- Three of these upright walls hold a lid above a base plate, in the box where a child pushes four syringes. 15,000 are needed a year.
- Datum: x = 0 at the middle of the box's front wall, x to the rear; z = 0 on the base. The lid's underside is at z = 21.
- Base and lid, each 2.5 mm thick, offer a slot for a tab 12 mm long and 2.5 mm thick, centred at x = 11.
- The front wall, 2.5 mm thick, crosses at x = 0. It comes down from above after this wall is in place, and is cut away there below z = 10.5.
- Room under the lid: x = −8 to 24.5.
- Load: up to 15 N on the lid, toward the front, shared by three walls.
- Assembled by children without glue.

The wall has to keep the lid from racking forward, so I make it nearly as long as the lid allows: 31 mm, by 21 mm high, in 2.5 mm plywood. It is a flat outline, and the laser cuts it with no tooling.

One 12 mm tab at the top and one at the bottom, each 2.5 mm high, fill the thickness of lid and base. Their corners are cut back 0.5 mm so that a child can find the slots.

Where the front wall crosses, a notch runs from the top edge down to mid-height. The front wall keeps its upper half there, so the two halve over each other and end flush. The notch is 2.4 mm wide to grip the 2.5 mm sheet, with a flared mouth. The outer corners are eased to 1 mm.

CAD program (CadQuery, mm):

```python
"""Rack cross wall, drawn flat about the middle of its 31 x 21 mm outline.

x runs to the rear and y is up; the origin here is the brief's x = 8.5, z = 10.5.
BASE_REAR, WALL_X, CROSS_TAB_X and CROSS_X count from a point 177.5 mm ahead of the front wall's middle.
"""

import cadquery as cq

T = 2.5  # basswood plywood for model kits; each batch is measured, and slots and widths follow it
GRIP = 0.1  # a slot is so much smaller than the tab that is pressed into it; the kerf is set on a trial joint
LEAD = 0.5  # lead-in chamfer on the corners of tabs and the mouths of notches
CORNER_R = 1  # eased corners of the small plates
BASE_L = 236
BASE_FRONT = 34
BASE_REAR = BASE_L - BASE_FRONT
RACK_H = 21
CROSS_L = 31
WALL_X = 177.5
CROSS_TAB_X = 188.5
RACK_TAB = 12
CROSS_X = BASE_REAR - 0.5 - CROSS_L / 2


def tabs(width, length):
    """Makes a strip along y whose ends are tabs, with a lead-in at each corner."""
    return cq.Workplane("XY").box(width, length, T).edges("|Z").chamfer(LEAD)


def notch(floor, mouth, width=T - GRIP):
    """Makes the cutter for a notch up along y that grips a crossing plate; its mouth is flared."""
    flank = [(width / 2, floor), (width / 2, mouth - LEAD), (width / 2 + 2 * LEAD, mouth + LEAD)]
    points = flank + [(-x, y) for x, y in flank[::-1]]
    return cq.Workplane("XY").polyline(points).close().extrude(T, both=True)


wall = (
    cq.Workplane("XY")
    .box(CROSS_L, RACK_H, T)
    .edges("|Z")
    .fillet(CORNER_R)
    .union(tabs(RACK_TAB, RACK_H + 2 * T).translate((CROSS_TAB_X - CROSS_X, 0, 0)))
    .cut(notch(0, RACK_H / 2).translate((WALL_X - CROSS_X, 0, 0)))
)

result = wall
```
